Each instrument has four push keys behind a sealed, flexible front sheet, so 4,000 are needed a year. A key passes the finger's push to a tactile switch on the circuit board.

Heights are from the top of the switch's stem, at rest:
- Stem: 3.8 mm square. Its round base, 7 mm across, ends 3.0 mm below the datum and moves with it; the switch's case ends 3.8 mm below.
- Travel 0.3 mm, force 2 to 4 N.
- Panel: from 0.8 mm below to 1.2 mm above, with a window 14.2 x 9.7 mm centred on the stem.
- Front sheet: underside 1.95 mm above. The key must not press on it at rest.
- Keys go onto the stems before the panel is fitted from the front, and must not come out through the window afterwards.
- The space is dry; the sheet keeps cleaning liquid out.

What the finger feels through the sheet is a flat pad, 13.5 x 9 mm, with 0.35 mm of play to the window on each side. Its top ends 1.85 mm above the stem, 0.1 mm short of the sheet, so the sheet doesn't hold the switch half pressed.

At 4,000 a year a small ABS moulding suits it, and it forms the grip on the stem too. The socket is 4.1 mm square and 2.2 mm deep, with four crush ribs 3.71 mm apart across the stem. They give way by 0.09 mm in all, so the key holds without glue even if stem sizes vary a little.

A rim of 15.5 x 11 mm round the foot overlaps the window by 0.65 mm a side and keeps the key behind the panel. It lies 0.4 mm behind the panel at rest. Two pockets, 2 x 6 mm, core out the pad beside the socket, where 4.7 mm of solid plastic could leave sink marks on top.

The part in build123d (millimetres):

```python
"""Key."""

from functools import cache
from build123d import *

CUT = Mode.SUBTRACT
FILM_T = 0.25
PANEL_T = 2.5
KEY = (13.5, 9)
KEY_TOP = PANEL_T + FILM_T - 0.1
STEM, STEM_TOP, KEY_SOCKET, KEY_RIM = 3.8, 7.3, 2.2, 1  # 12 x 12 tactile switch
FACE_BOARD_Z = -6.5


@cache
def make_key():
    """A flat pad behind the overlay; z = 0 lies on the top of the switch's stem."""
    with BuildPart() as key:
        with BuildSketch(Plane.XY.offset(-KEY_SOCKET)):
            RectangleRounded(*KEY, 1)
        extrude(amount=KEY_SOCKET + KEY_TOP - FACE_BOARD_Z - STEM_TOP, taper=1)
        fillet(key.edges().group_by(Axis.Z)[-1], 0.5)
        with BuildSketch(Plane.XY.offset(-KEY_SOCKET)):  # a rim behind the panel keeps it in
            RectangleRounded(KEY[0] + 2 * KEY_RIM, KEY[1] + 2 * KEY_RIM, 1 + KEY_RIM)
        extrude(amount=KEY_RIM, taper=1)
        with BuildSketch():  # four crush ribs grip the stem
            Rectangle(STEM + 0.3, STEM + 0.3)
            with PolarLocations(STEM / 2 - 0.045 + 0.5, 4):
                Circle(0.5, mode=CUT)
        extrude(amount=-KEY_SOCKET, mode=CUT)
        with BuildSketch(Plane.XY.offset(-KEY_SOCKET)):
            with GridLocations(8.6, 0, 2, 1):
                RectangleRounded(2, 6, 0.5)
        extrude(amount=KEY_SOCKET, taper=1, mode=CUT)
    return key.part


result = make_key()
```
